Under a robot vacuum cleaner, this door holds the battery in its bay. Datum: robot centre and the underside, y rearward, heights upward.

- Its recess in the floor is 2 deep: x ±69.8, y 58.7 to 102.3, corners of radius 3.3, with lobes 11.6 across at (±40.5, 105.5).
- In the lobes are pilot holes for 2.9 mm screws.
- At the front edge, slots 11 wide at x ±45 lead forward over the floor's ledge, from y 61.8 to 55.2, between heights 1.9 and 4.5.
- The battery, 133 × 37.6 mm and 220 g, lies on the hatch at height 2. In a drop it presses with about 110 N.
- The floor is 10 mm below the underside.
- The owner opens it with a screwdriver. It must not feed a flame.
- 50,000 a year.

A flame-rated PC-ABS plate, 2 mm thick, fills the recess flush with 0.3 mm of play all round.

Two screws are enough if the other edge hooks in. Two tabs, 10 mm wide and 1.7 mm thick, reach 2.3 mm over the floor's ledge; the owner tilts the hatch in and closes the rear.

In a drop the 110 N are carried between tabs and screws, 47 mm apart. That bends the plate with 110 × 47 / 8 = 650 N mm, or 7 MPa over its 139 mm. Each tab takes about 28 N at 1.5 mm from its root, some 9 MPa.

The screw heads sit in recesses 0.7 mm deep, which leaves 1.3 mm of plate under them. They stand 1.7 mm proud of the underside, well clear of the floor. The part is open to a simple two-part mould, parted at its inner face.

The model, in build123d:

```python
"""Battery hatch. Here z counts from the floor, so the underside lies at z = 10."""

from build123d import *

SIDES = (1, -1)  # left, right
DRAFT = 0.6
CLEAR_L = 3.2
BELLY_Z = 10
HATCH_X, HATCH_Y, HATCH_T = 69.5, (59, 102), 2
HATCH_SCREW, HATCH_TAB_X = (40.5, 105.5), 45


def mirrored(*points):
    return [(side * x, y) for x, y in points for side in SIDES]


def rect(x0, x1, y0, y1, corner=0):
    with BuildSketch() as sketch:
        with Locations(((x0 + x1) / 2, (y0 + y1) / 2)):
            Rectangle(abs(x1 - x0), abs(y1 - y0))
        if corner:
            fillet(sketch.vertices(), corner)
    return sketch.sketch


def discs(points, diameter):
    with BuildSketch() as sketch:
        with Locations(*points):
            Circle(diameter / 2)
    return sketch.sketch


def prisms(outlines, z0, z1, draft=DRAFT, plane=Plane.XY):
    """Solids on outlines that lie at z0 of the plane and narrow by the draft on their way to z1."""
    solids = []
    for face in (face for outline in (outlines if isinstance(outlines, list) else [outlines]) for face in outline.faces()):
        solid = Solid.extrude(Pos(0, 0, z0) * face, (0, 0, z1 - z0))
        if draft:
            walls = [wall for wall in solid.faces() if abs(wall.normal_at().Z) < 1e-6]
            solid = solid.draft(walls, Plane((0, 0, z0), z_dir=(0, 0, z1 - z0)), draft)
        solids.append(plane * solid)
    return solids


def pad(outlines, z0, z1, draft=DRAFT, plane=Plane.XY):
    add(prisms(outlines, z0, z1, draft, plane))


def pocket(outlines, z0, z1, draft=DRAFT, plane=Plane.XY):
    add(prisms(outlines, z0, z1, draft, plane), mode=Mode.SUBTRACT)


def hatch_outline(out):
    return rect(-HATCH_X - out, HATCH_X + out, HATCH_Y[0] - out, HATCH_Y[1] + out, 3 + out) + discs(mirrored(HATCH_SCREW), 11 + 2 * out)


top = BELLY_Z + HATCH_T
with BuildPart() as hatch:
    pad(hatch_outline(0), BELLY_Z, top, 0)
    for x in (HATCH_TAB_X, -HATCH_TAB_X):
        pad(rect(x - 5, x + 5, HATCH_Y[0] - 2.6, HATCH_Y[0] + 2), top, top + 1.7, 0)
    pocket(discs(mirrored(HATCH_SCREW), 6.4), BELLY_Z, BELLY_Z + 0.7, 0)
    pocket(discs(mirrored(HATCH_SCREW), CLEAR_L), BELLY_Z, top, 0)

result = hatch.part
```
